- This hub carries the magnet ring that shows a robot joint's output angle. It turns with a cable tube at up to 50 rpm.
- Datum: the tube's seating shoulder, z = 0, rearward positive. The tube is 14.98 mm across ahead of it, with an M14 × 0.5 thread from z = 1 to 3.5 and a 13.2 mm tail beyond.
- Magnet ring 16 × 29 × 1.1, bonded, front face at z = 1.8.
- A motor shaft spins ahead and ends at z = -1.5. A spinning sleeve of 23 mm bore surrounds the space up to z = 1.4.
- The circuit board starts at z = 4.2. Its sensors stand outside radius 8.5.
- It is tightened to 1.5 N m from the rear and must come off again in service.
- Make 1,500 each year.

Space is the difficulty: a sleeve at motor speed surrounds this hub, and there are 5.7 mm between the shaft's end and the board. The hub is 4.8 mm long, from z = -1 to 3.8, which leaves 0.5 mm in front and 0.4 mm behind. At 22 mm across it clears the sleeve by 0.5 mm.

The first millimetre of bore is a 15.02 mm pilot on the tube, so the thread does not have to centre it. The step behind the pilot seats on the tube's shoulder and sets the ring's height.

The magnet ring lies on a flat shoulder and is centred by a 15.96 mm collar. A slot 3.2 mm wide and 1.2 mm deep across the rear end takes a forked key, since nothing can reach the outside. It is turned, tapped and parted off from 7075 bar, and the slot is milled.

The model, in FreeCAD:

```python
"""Output encoder hub.

Here z = 0 is the hub's front face, 1 mm ahead of the tube's seating shoulder; z points rearward.
"""

import math
import FreeCAD as App
import Part
from FreeCAD import Vector

EDGE = 0.2
LEAD_IN = 0.3
SLIP = 0.02
GLUE_GAP = 0.04
JOURNAL_D = 20
TUBE_D = 15
HUB_PILOT_L = 1
KEY_SLOT_W = 3.2
TUBE_THREAD_D = 14
OUTPUT_RING_BORE = 16
OUTPUT_HUB_D, OUTPUT_HUB_L, OUTPUT_HUB_T, OUTPUT_SLOT_DEPTH = 22, 4.8, 2.8, 1.2
OUTPUT_HUB_OUTSIDE = [
    (OUTPUT_HUB_D, 0, EDGE), (OUTPUT_HUB_D, OUTPUT_HUB_T),
    (OUTPUT_RING_BORE - GLUE_GAP, OUTPUT_HUB_T), (OUTPUT_RING_BORE - GLUE_GAP, OUTPUT_HUB_L, LEAD_IN)]
OUTPUT_HUB_INSIDE = [
    (TUBE_D + SLIP, 0, EDGE), (TUBE_D + SLIP, HUB_PILOT_L), (TUBE_THREAD_D, HUB_PILOT_L), (TUBE_THREAD_D, OUTPUT_HUB_L)]


def chamfered(profile):
    """The corners (diameter, z) of a closed profile, with its chamfers cut."""
    corners = []
    for k, (d, z, *size) in enumerate(profile):
        if not size:
            corners.append((d, z))
            continue
        for other in (profile[k - 1], profile[(k + 1) % len(profile)]):
            share = size[0] / math.hypot((other[0] - d) / 2, other[1] - z)
            corners.append((d + (other[0] - d) * share, z + (other[1] - z) * share))
    return corners


def half_section(outside, inside):
    """The face that a turned piece is revolved from."""
    points = [Vector(d / 2, 0, z) for d, z in chamfered(outside + inside[::-1])]
    return Part.Face(Part.makePolygon(points + points[:1]))


def key_slot(z, depth):
    """A slot across the end of a sleeve, for a key."""
    return Part.makeBox(KEY_SLOT_W, JOURNAL_D, depth, Vector(-KEY_SLOT_W / 2, -JOURNAL_D / 2, z - depth))


hub = half_section(OUTPUT_HUB_OUTSIDE, OUTPUT_HUB_INSIDE).revolve(Vector(0, 0, 0), Vector(0, 0, 1), 360)
hub = hub.cut(key_slot(OUTPUT_HUB_L, OUTPUT_SLOT_DEPTH))

result = hub
Part.show(result)
```
